Design the front and top cover of a sampler's X beam. It hides a circuit board and a motor, and service staff must get it off with the beam in place once the left end cap is removed. A rack's platform stands 11 mm in front, so no tool reaches the lower front edge.

Datum: the middle of the beam's lower front edge, y rearwards, z up. End caps stand at x = ±248.6. The beam's web offers its top at z = 100.5, with M2.5 threads at y = 46.5, x = -140, 30 and 200. An arm sweeps over at z = 104.5. A moving carriage has its front face at y = 66.2.

The motor reaches forward to y = 2.5. Under the beam's sole, a step from y = 3.2 to 16 has its ceiling at z = 2.1; support posts begin at y = 21. A lamp with a 6.4 mm body goes in the front at x = -212.5, z = 13.5. Acid drips, 400 a year.

With no tool access at the bottom front, that edge must hold itself. I fold the cover as a channel from 1.52 mm 5052 aluminium, which bends well, and powder-coat it against drips.

A 14 mm lip turns under the beam and runs in the sole's step with 0.6 mm of play. It stays 7 mm clear of the posts, so the whole cover slides out to the left along the beam. It is 495.3 mm long, 1 mm short of each cap.

The front is 102 mm high, and its inner face passes the motor by 1 mm. The top lies on the web and ends at y = 65.4, 0.8 mm ahead of the carriage.

Only three screws hold it, from above into the web. The arm passes 2.5 mm over the sheet, so their holes are countersunk. A 6.5 mm hole takes the lamp, which has to be unplugged before the cover slides.

CAD program (FreeCAD, mm):

```python
"""Beam cover. With the left cap off and the lamp unplugged behind it, it slides out along the beam and bares the driver board and the front posts' screws."""

import math
import FreeCAD as App
import Part
from FreeCAD import Vector

DECK = 1.52
PLATE = 6.35
CLEAR = {2: 2.4, 2.5: 2.9, 3: 3.4, 4: 4.5, 5: 5.5}
SEAM = 1
LAMP_HOLE = 6.5
BEAM_HALF = 255 - PLATE
BEAM_H = 102
WEB = (42.5, 50.5)
WEB_TOP = BEAM_H - DECK
COVER_LIP = 14
TOP_COVER_SCREWS = [(x, sum(WEB) / 2) for x in (-140, 30, 200)]
COVER_SINK = 5
SLOT = (65.4, 77.2)
BEAM_LAMP = (-212.5, 13.5)

START = -(BEAM_HALF - SEAM)
BEND = 2 * DECK  # outer bend radius; the inner one is DECK
LOW, HIGH = BEND, BEAM_H - BEND  # levels of the bend centres


def line(a, b):
    return Part.LineSegment(Vector(START, *a), Vector(START, *b)).toShape()


def bend(a, b, level):
    """Quarter arc from a to b about the bend centre at that level."""
    centre = Vector(START, BEND, level)
    a, b = Vector(START, *a), Vector(START, *b)
    mid = centre + ((a - centre) + (b - centre)) * math.sqrt(0.5)
    return Part.Arc(a, mid, b).toShape()


section = Part.Wire([
    line((SLOT[0], BEAM_H), (BEND, BEAM_H)),
    bend((BEND, BEAM_H), (0, HIGH), HIGH),
    line((0, HIGH), (0, LOW)),
    bend((0, LOW), (BEND, 0), LOW),
    line((BEND, 0), (COVER_LIP, 0)),
    line((COVER_LIP, 0), (COVER_LIP, DECK)),
    line((COVER_LIP, DECK), (BEND, DECK)),
    bend((BEND, DECK), (DECK, LOW), LOW),
    line((DECK, LOW), (DECK, HIGH)),
    bend((DECK, HIGH), (BEND, WEB_TOP), HIGH),
    line((BEND, WEB_TOP), (SLOT[0], WEB_TOP)),
    line((SLOT[0], WEB_TOP), (SLOT[0], BEAM_H)),
])
cover = Part.Face(section).extrude(Vector(-2 * START, 0, 0))

x, z = BEAM_LAMP
cover = cover.cut(Part.makeCylinder(LAMP_HOLE / 2, DECK + 2, Vector(x, -1, z), Vector(0, 1, 0)))

deep = COVER_SINK / 2  # 90 degree countersinks
for x, y in TOP_COVER_SCREWS:
    cover = cover.cut(Part.makeCylinder(CLEAR[2.5] / 2, DECK + 2, Vector(x, y, WEB_TOP - 1)))
    # the arm passes over these heads
    cover = cover.cut(Part.makeCone(0, COVER_SINK / 2, deep, Vector(x, y, BEAM_H - deep)))

result = cover
Part.show(result)
```
